- Job: cushion and grip a 225 g flight pack, 78 x 38 mm on its flat face, under a racing quadcopter's bottom plate.
- Datum: centre of the plate's underside, x across, y lengthwise.
- The plate is 33 mm wide for 8.2 mm either side of centre, then widens to lobes reaching x ±29 and y ±29.5. Each end is notched: 6 mm wide at y ±12.5, opening to 21 mm at y ±20.
- Four slots in the plate, 6 x 3 mm, lie across the diagonals at 6.5 mm radius. Keep them open.
- A 15 mm strap round pack and plate, centred on y = 0, pulls the pack up.
- The pad is self-adhesive on its upper face, and stays on the plate's underside when the pack comes off.
- Screw heads below the plate: 3.8 mm diameter, 2 mm high at (±10, ±10); 5.7 mm diameter, 1.65 mm high at (±24, ±24) and (±15, ±25). The larger ones are undone at the trackside.
- Outdoors, wet grass, -10 to 40 °C. 3,000 a year.

The pack must press on rubber and never on a screw head. The tallest heads are 2 mm, so 3 mm sheet leaves 1 mm before the strap squeezes it. EPDM grips and stands weather, and a steel-rule die cuts the whole outline and its openings in one stroke.

Four diagonal slots, 13 x 5.5 mm, surround the inner heads with 0.85 mm at each side. The outline stops at y ±21.5, which is 0.65 mm short of the nearest outer heads, so those screws come out with the pad in place.

The waist is 32 mm wide, just inside the plate, so the strap turns round the plate's edge. The end notches roughly follow the plate's, and four small slots repeat its openings.

The model, in CadQuery:

```python
"""Battery pad. z = 0 is its lower face, toward the pack; the plate's underside, the datum, is at z = 3."""

import cadquery as cq

PAD_T = 3
INNER_R, OUTER_R = 1.2, 0.8  # radii of the inner and outer corners
PAD_LOBE = [(3.5, 14.5), (11.3, 21.5), (18, 21.5), (24, 15.5), (16, 7.5)]  # it ends short of the screw heads at (±15, ±25)
PAD_SLOT_R, PAD_SLOT = 17.5, (13, 5.5)
LATTICE_R, LATTICE_SLOT = 6.5, (6, 3)


def both_sides(half):
    """A closed outline from its +x half."""
    return half + [(-x, y) for x, y in reversed(half) if x]


def fore(points):
    return [(x, -y) for x, y in reversed(points)]


pad = (
    cq.Workplane("XY")
    .polyline(both_sides(fore(PAD_LOBE[::-1]) + PAD_LOBE[::-1]))
    .close()
    .extrude(PAD_T)
)

# the inner corners all lie within y = ±15, the outer ones beyond
pad = pad.edges("|Z").filter(lambda e: abs(e.Center().y) < 15).fillet(INNER_R)
pad = pad.edges("|Z").filter(lambda e: abs(e.Center().y) > 15).fillet(OUTER_R)

slots = (
    cq.Workplane("XY")
    .polarArray(PAD_SLOT_R, 45, 360, 4)
    .slot2D(*PAD_SLOT)
    .extrude(PAD_T)
)
lattice = (
    cq.Workplane("XY")
    .polarArray(LATTICE_R, 45, 360, 4)
    .slot2D(*LATTICE_SLOT, angle=90)
    .extrude(PAD_T)
)

result = pad.cut(slots).cut(lattice)
```
